At a robot's elbow a soft vacuum hose, 4 mm across, and a flat three-core servo lead, 1.4 mm thick and some 4.2 mm wide, pass side by side from one arm channel into the next, and something on the elbow's axle must lead them round without a kink as the joint folds and opens all day. The axle is 6 mm in diameter; the bearings on it leave 10.2 mm between their inner faces, and a fixed cross stay passes 13.5 mm from the axis. The hose may not be bent tighter than 12 mm to its centre line, nothing may rub through the lead, and 2,000 a year are needed for dry rooms.

A grooved drum on the axle gives hose and lead a fixed bend, whatever the elbow's angle.

The groove's floor is 21 mm across, so the hose bends at 10.5 + 2 = 12.5 mm to its centre. The rims are 25 mm across. They stand 2 mm high, half the hose's thickness, which keeps it from climbing out, and they pass the stay with 1 mm to spare.

The drum is 9.6 mm wide and so has 0.3 mm on each side between the bearings. Hose and lead side by side need 4 + 4.2 = 8.2 mm. With rims 1.5 mm thick the groove would be 6.6 mm wide, 1.6 mm too narrow, so the rims are 0.6 mm thick and the groove is 8.4 mm wide. Sharp edges toward the groove could wear through the lead where it enters and leaves, so they are rounded by 0.3 mm.

I turn it from acetal rod, which slides well on the lead and on the axle and needs no finish. The bore is 6.2 mm, so the drum turns freely and can follow the hose. A mould would save little on a part that a lathe drills, grooves and parts off in one go.

The model, in build123d:

```python
"""Hose guide."""

from build123d import *

DRUM_D, DRUM_RIM, DRUM_W, DRUM_WALL, DRUM_BORE = 21, 25, 9.6, 0.6, 6.2  # turns the hose at the elbow on three diameters
DRUM_EDGE = 0.3  # spares the lead where it enters and leaves the groove


def outline(*corners):
    """A polygon; a third number rounds that corner."""
    turn = sum(a[0] * b[1] - b[0] * a[1] for a, b in zip(corners, corners[1:] + corners[:1]))
    with BuildSketch() as sketch:
        Polygon(*[c[:2] for c in (corners if turn > 0 else corners[::-1])], align=None)
        for x, y, *r in corners:
            if r:
                fillet(sketch.vertices().sort_by_distance((x, y, 0))[0], r[0])
    return sketch.sketch


def turned(*profile):
    """A body of revolution about z from (radius, height) corners."""
    with BuildPart() as body:
        with BuildSketch(Plane.XZ):
            add(outline(*profile))
        revolve(axis=Axis.Z)
    return body.part


r, rim, side, groove = DRUM_D / 2, DRUM_RIM / 2, DRUM_W / 2, DRUM_W / 2 - DRUM_WALL
with BuildPart() as guide:
    add(turned((0, -side), (rim, -side), (rim, -groove, DRUM_EDGE), (r, -groove), (r, groove), (rim, groove, DRUM_EDGE), (rim, side), (0, side)))
    Hole(DRUM_BORE / 2)

result = guide.part
```
